- Closes the dust bin of a robot vacuum, and is the handle by which the owner lifts it out.
- Heights are from the bin's rim, which is 167.1 × 59 mm outside with 5.5 mm corners and 2 mm wide.
- A foam seal on the rim needs a gap of 1.4 mm.
- At the middle of each short side the bin has a ledge, 12 mm long and facing down, 11 mm below the rim. It stands out to 84.4 mm from the centre.
- The robot's own cover shuts 3.8 mm above the rim.
- A filter, 128 × 10 mm in plan, stands against the rear wall inside, with its foam seal, pressed to 2.8 mm, behind it and a 1 mm mesh in front. Its top is 2 mm below the rim and must be kept against its seal.
- Pull: 3 N of bin and dust plus 7 N of seal friction. Opening should take one fingertip on each side.

Only 3.8 mm is free above the rim, and 1.4 mm of that belongs to the seal. A 2 mm plate leaves 0.4 mm, so no handle can stand up. I sink two finger pockets into the plate instead, 14 mm deep, and the owner pinches the 26 mm bridge between them.

The 10 N pull goes through two hooks, 5 N each. Their catching faces are square, so pulling doesn't open them. Each is a tongue 12 mm wide, about 1.4 mm thick and 12.5 mm long, and takes about 5 N to move 0.55 mm off the ledge. Its barb is only 4 mm wide and the window over the barb 4.4 mm, so 3.8 mm of the tongue runs into the plate on each side. There the root strains about 1.2%, within the 1.5% or so that ABS bears again and again, and the barb carries its 5 N with little over 2 MPa. A barb as wide as the tongue would need a 12.4 mm window, which cuts the tongue off the plate and hangs it from a neck of 1.3 × 2 mm at each end. At 5 N each neck would be twisted by 5 × 12.5 / 2 = 31 N mm, about 41 MPa of shear and 1.6 times what ABS bears, so the necks would yield at about 3 N. Below the hook it flares into a tab for the fingertip.

A low ring under the plate centres the lid inside the rim, and ribs hold the filter's top. The lid is injection-moulded. Steel reaches each barb through a window in the plate, outside the bin's wall, so there is no slide and no leak.

The part in CadQuery (millimetres):

```python
"""Bin lid, where it sits in the robot: z = 0 is the ground, the bin's rim is at z = 70 and its middle at x = 0, y = -53.35; +y is forward."""

import cadquery as cq

DRAFT = 0.55
WALL = 2
TOP = 76
FLOOR = 12
BIN_X = 83
BIN_FRONT = -24.4
BIN_BACK = -82.3
BIN_TOP = 70
BIN_Y, BIN_LATCH, BIN_LATCH_DROP = (BIN_FRONT + BIN_BACK) / 2, 12, 11
FILTER = (128, 54, 10)
LID_GAP = 1.4
BARB_WIDTH = 4  # much narrower than the latch, whose root must stay on the plate beside the barb's window


def oblong(width, height, corner=0):
    sketch = cq.Sketch().rect(width, height)
    return sketch.vertices().fillet(corner) if corner else sketch


def drafted(sketch, z0, z1, places=((0, 0),), angle=DRAFT):
    """The sketch at each place, drawn at z0 and narrowing down toward z1."""
    down = cq.Plane(origin=(0, 0, z0), xDir=(1, 0, 0), normal=(0, 0, -1))
    block = cq.Workplane(down).placeSketch(sketch).extrude(z0 - z1, taper=angle)
    return cq.Workplane("XY").pushPoints(places).eachpoint(block.val())


def bin_plan(grown=0):
    return oblong(2 * (BIN_X + grown), BIN_FRONT - BIN_BACK + 2 * grown, 5 + grown)


FILTER_Y, LATCH_FACE, LID_Z = BIN_BACK + 4.8, BIN_X + 1.6, BIN_TOP + LID_GAP

grips, top = [(24, BIN_Y), (-24, BIN_Y)], LID_Z + WALL
base = cq.Workplane("XY", origin=(0, BIN_Y, LID_Z))

plate = base.placeSketch(bin_plan(0.55)).extrude(WALL)
plate = plate.union(base.placeSketch(oblong(2 * LATCH_FACE + 2.8, BIN_LATCH + 5, 1)).extrude(WALL))

lip_height = LID_Z - (BIN_TOP - 1.5)
lip = base.placeSketch(bin_plan(0.1 - WALL)).extrude(-lip_height)
lip = lip.cut(base.placeSketch(bin_plan(-1.2 - WALL)).extrude(-lip_height))

# presses the filter's top onto its seal
press = drafted(oblong(FILTER[0] - 10, 2), LID_Z, BIN_TOP - 6.5, [(0, FILTER_Y + FILTER[2] + 1.45)])
press = press.faces("<Z").edges("<Y").chamfer(1.2)

ribs = drafted(
    oblong(1.4, FILTER[2] - 1),
    LID_Z,
    FLOOR + WALL + FILTER[1] + 0.25,
    [(x, FILTER_Y + FILTER[2] / 2 + 1.5) for x in (-45, 0, 45)],
)

lid = (
    plate.union(lip)
    .union(press)
    .union(ribs)
    .union(drafted(oblong(26, 21, 8), LID_Z, LID_Z - 14, grips, 2))
    .cut(drafted(oblong(22, 17, 6), top, LID_Z - 12, grips, 2))
)

# Two square latches carry the bin; a fingertip under the flared tab lifts each off with about 5 N
barb = BIN_TOP - BIN_LATCH_DROP - 0.1
hook = [(0, LID_Z), (0, barb), (-0.8, barb), (-0.8, barb - 0.5), (0.3, barb - 2.6), (4.3, barb - 6.6), (5.4, barb - 5.6), (1.55, barb - 1.8), (1.4, LID_Z)]
section = cq.Workplane("XZ", origin=(LATCH_FACE, BIN_Y, 0))

# The tongue in its full width, and the narrow barb inside it
plan = drafted(oblong(7, BIN_LATCH), top, barb - 8, [(LATCH_FACE + 3.5, BIN_Y)])
plan = plan.union(drafted(oblong(4, BARB_WIDTH), top, barb - 8, [(LATCH_FACE, BIN_Y)]))
latch = section.polyline(hook).close().extrude(BIN_LATCH, both=True).intersect(plan)

# The room for the steel over a barb of the bin's lid. It lies outside the bin's wall.
room = [(0, barb), (0.15, TOP), (-1.05, TOP), (-0.9, barb)]
barb_window = section.polyline(room).close().extrude(BARB_WIDTH / 2 + 0.2, both=True)

lid = lid.union(latch).union(latch.mirror("YZ"))
lid = lid.cut(barb_window).cut(barb_window.mirror("YZ"))

result = lid
```
